Design the right-hand upright of a stacker's moving mast. It carries the fork carriage's rollers and itself rides in a fixed mast. 360 a year.

Heights are from the top of the support leg below it, mast lowered; widths are from the truck's centre plane. The carriage has two rollers of 95.2 x 24 mm, 320 apart, running between widths 212 and 236. Their axes travel from 57 to 1,827 mm high. Their side rollers reach out to 238.8, and the carriage's own side plate ends at 203. Guide pads of the fixed mast stand at 251.2. A top tie is welded on at 1,911 high.

A roller stud of 24.8 mm is welded through the upright 57 mm high, pointing outward. Its axis lies 3 mm in front of the carriage rollers' axes. The front is the end away from the forks, and right is as seen from there.

Each carriage roller presses fore or aft with 11.5 kN; the upright bends under 3.7 kN m.

The rollers press forward at one height and backward at the other, so they need a track on both sides. A channel open towards the carriage gives both, and its web is the track for the side rollers.

I saw it from mast channel in S355, 120 x 44 x 12. The inside is 96 mm, which leaves a 95.2 mm roller 0.8 mm of play. The 12 mm web fills the room between side rollers and guide pads with 0.2 mm on each face. The flanges reach in to 207, past the roller's edge and 4 mm short of the carriage.

The section modulus is 66 cm³, so 3.7 kN m gives 56 MPa. The flange is worked harder where a roller stands: 11.5 kN acts 15 mm from the web, which is 173 N m. If only 30 mm of the flange's length carries that, its modulus is 0.72 cm³ and the stress 240 MPa, against a yield of 355 MPa.

The length is 1,905 mm: from the top tie down to 6 mm above the leg. One 25 mm hole takes the stud. It sits 51 mm from the foot and 3 mm forward of the channel's middle, since the channel is centred on the carriage's rollers. With the carriage down, its lower side roller stands right over the stud with 0.2 mm to spare, so the stud is welded on the outside, or any weld inside is ground flush with the web.

The model, in OpenSCAD:

```openscad
/* Right inner rail. Its foot is on z = 0, 6 mm above the leg, and its web's back on y = 0; +x points to the forks and +y to the truck's middle.
The heights INNER_Z, INNER_TOP and ROLLER_ZS are from the floor, which is 78 mm below the leg's top. */

$fn = 96;

RAIL_D = 120;
RAIL_W = 44;
RAIL_T = 12;
OUTER_Y = 750;
INNER_Y = 753;
INNER_Z = 84;
INNER_TOP = 1989;
ROLLER_ZS = [135, 455];
STUB_HOLE = 25;

side = 1;
eps = 1;

// A rectangle between its edges.
module span(left, right, low, high) {
    translate([left, low])
        square([right - left, high - low]);
}

module channel(width, depth, wall) {
    difference() {
        span(-width / 2, width / 2, 0, depth);
        span(wall - width / 2, width / 2 - wall, wall, depth + eps);
    }
}

difference() {
    linear_extrude(height = INNER_TOP - INNER_Z)
        channel(RAIL_D, RAIL_W, RAIL_T);
    translate([side * (OUTER_Y - INNER_Y), -eps, ROLLER_ZS[0] - INNER_Z])
        rotate([-90, 0, 0])
            cylinder(h = RAIL_T + 2 * eps, r = STUB_HOLE / 2);
}
```
